A servo's second-stage wheel turns directly above a fixed tower and has to reach down round it to meet its driver. From the wheel's top face as z 0, the tower is 7.2 mm across at its foot and ends at z -2.15; the driving pinion (12 teeth, module 0.3, shift +0.35) stands 9.1 away with its teeth from z -6.05 to -3.9, while a larger pinion of 6.35 mm turns on that same axis from z -3.85 up, and another wheel, 16 mm across, lies below z -6.05. The ratio is 4 and the stall torque 0.065 N m, passed to a 12-tooth steel pinion on the wheel's own axis, which enters from above with its teeth turned down to 3.93 mm; a year's need is 50,000.

The teeth must sit low, but the upper pinion on the neighbouring axis would foul a full-width disc higher up. So the wheel is a bell: a 48-tooth rim, 1.2 thick, at the bottom of a 9.6 mm hub. The rim runs from z -5.55 to -4.35 and keeps 0.5 from the parts above and below.

The hub is hollowed to 8.0, which clears the tower by 0.4 all round and leaves 0.8 of wall. A 2.0 web closes the top. It is thicker than the rim because it holds the pinion and keeps the bell from tilting. Twelve keyways round the 3.5 bore take the pinion's stubs.

Brass is enough: 65 / 7.2 = 9 N on the teeth gives 9 / (1.2 × 0.3 × 0.3), about 83 MPa. Hub, rim and bore are turned in one holding so that they run true; hollowing, broaching and hobbing follow.

CAD program (CadQuery, mm):

```python
"""Wheel B."""

import math
import cadquery as cq

SEAM = 24.8  # upper seam, level with the gear deck
LEAD_IN, EDGE = 0.3, 0.15  # chamfers where a piece is guided in; on other small edges
WHEEL_B = (0.3, 48, 0, 0.03)
PINION_B, WHEEL_C = (0.3, 12, 0.35, 0.03), (0.3, 48, 0, 0.01)  # the pinion pressed into wheel B, and the next wheel, which it drives
PRESSURE_ANGLE, ADDENDUM, DEDENDUM = 20, 0.95, 1.25  # degrees; modules
GAP = 0.05
FACE_GAP = 0.5  # between gears that overlap in plan; 0.3 of it is left when all end play is taken up
SEAT_L = 1.5
SEAT_PROUD = 0.2
SMALL_HUB = (3.5, 3.9)
WHEEL_A_T, WHEEL_B_T = 1.0, 1.2
BELL_D, BELL_ROOM_D, BELL_WEB = 9.6, 8.0, 2.0  # wheel B's stepped hub
STUB_PROUD = 0.1  # a pinion's steel end stands out of its wheel and takes the thrust
A_STUB = WHEEL_A_T + STUB_PROUD
A_FACE, C_FACE = WHEEL_B_T + 2 * FACE_GAP - GAP, 4.35
DECK_SEAT_Z = SEAM + SEAT_PROUD - SEAT_L
A_Z = DECK_SEAT_Z + SEAT_L + GAP + A_STUB  # each gear's origin: where its pinion meets its wheel
C_Z = A_Z + A_FACE + GAP + C_FACE
B_Z = C_Z - FACE_GAP
BELL_H = B_Z - A_Z - FACE_GAP


def polar(radius, degrees):
    return radius * math.cos(math.radians(degrees)), radius * math.sin(math.radians(degrees))


def tip_diameter(gear):
    module, teeth, shift, _ = gear
    return module * (teeth + 2 * (ADDENDUM + shift))


def half_tooth(gear, r):
    """Half the angle that a tooth takes up at that radius."""
    module, teeth, shift, thinning = gear
    alpha, pitch_r = math.radians(PRESSURE_ANGLE), module * teeth / 2
    thickness = module * (math.pi / 2 + 2 * shift * math.tan(alpha)) - thinning
    roll = math.acos(min(pitch_r * math.cos(alpha) / r, 1))
    return math.degrees(thickness / (2 * pitch_r) + math.tan(alpha) - alpha - math.tan(roll) + roll)


def toothed(gear, z):
    """An involute gear's outline with round roots, and a tooth on +x."""
    module, teeth, shift, _ = gear
    pitch_r, tip_r, step = module * teeth / 2, tip_diameter(gear) / 2, 360 / teeth
    foot_r, root_r = pitch_r + module * (shift - 1), pitch_r + module * (shift - DEDENDUM)
    radii = [foot_r + (tip_r - foot_r) * share for share in (0, 0.15, 0.4, 0.7, 1)]
    foot = half_tooth(gear, foot_r)
    outline = cq.Workplane("XY", origin=(0, 0, z)).moveTo(*polar(foot_r, -foot))
    for k in range(teeth):
        middle = k * step
        rising, falling = ([polar(r, middle + side * half_tooth(gear, r)) for r in radii] for side in (-1, 1))
        outline = (
            outline.spline(rising[1:], includeCurrent=True)
            .threePointArc(polar(tip_r, middle), falling[-1])
            .spline(falling[-2::-1], includeCurrent=True)
            .threePointArc(polar(root_r, middle + step / 2), polar(foot_r, middle + step - foot))
        )
    return outline.close()


def pinion_turn(pinion, wheel):
    """The turn that puts a pinion in mesh with a wheel of that kind which lies on its +x side."""
    return 0 if wheel[1] % 2 else 180 / pinion[1]


B_TURN = pinion_turn(PINION_B, WHEEL_C)


def keyways(pinion, hub, turn):
    """The corners of the broach that cuts a keyway for each stub tooth into a wheel's bore."""
    inner_r, outer_r = hub[0] / 2 - GAP, hub[1] / 2
    tooth = [(inner_r, -1), ((inner_r + outer_r) / 2, -1), (outer_r, -1), (outer_r, 0), (outer_r, 1), ((inner_r + outer_r) / 2, 1), (inner_r, 1)]
    return [polar(r, turn + 360 * k / pinion[1] + side * half_tooth(pinion, r)) for k in range(pinion[1]) for r, side in tooth]


B_KEYWAYS = keyways(PINION_B, SMALL_HUB, B_TURN)

# toothed rim and stepped hub
wheel = (
    toothed(WHEEL_B, -BELL_H)
    .extrude(WHEEL_B_T)
    .union(cq.Workplane("XY", origin=(0, 0, -BELL_H)).circle(BELL_D / 2).extrude(BELL_H))
    .faces(">Z").edges().chamfer(LEAD_IN)
)

# bore, and the room inside the bell
wheel = (
    wheel.faces(">Z").workplane(origin=(0, 0, 0)).hole(SMALL_HUB[0])
    .faces(">Z").edges(cq.selectors.RadiusNthSelector(0)).chamfer(EDGE)
    .cut(cq.Workplane("XY", origin=(0, 0, -BELL_H)).circle(BELL_ROOM_D / 2).extrude(BELL_H - BELL_WEB))
)

broach = cq.Workplane("XY").polyline(B_KEYWAYS).close().extrude(-BELL_H)

result = wheel.cut(broach)
```
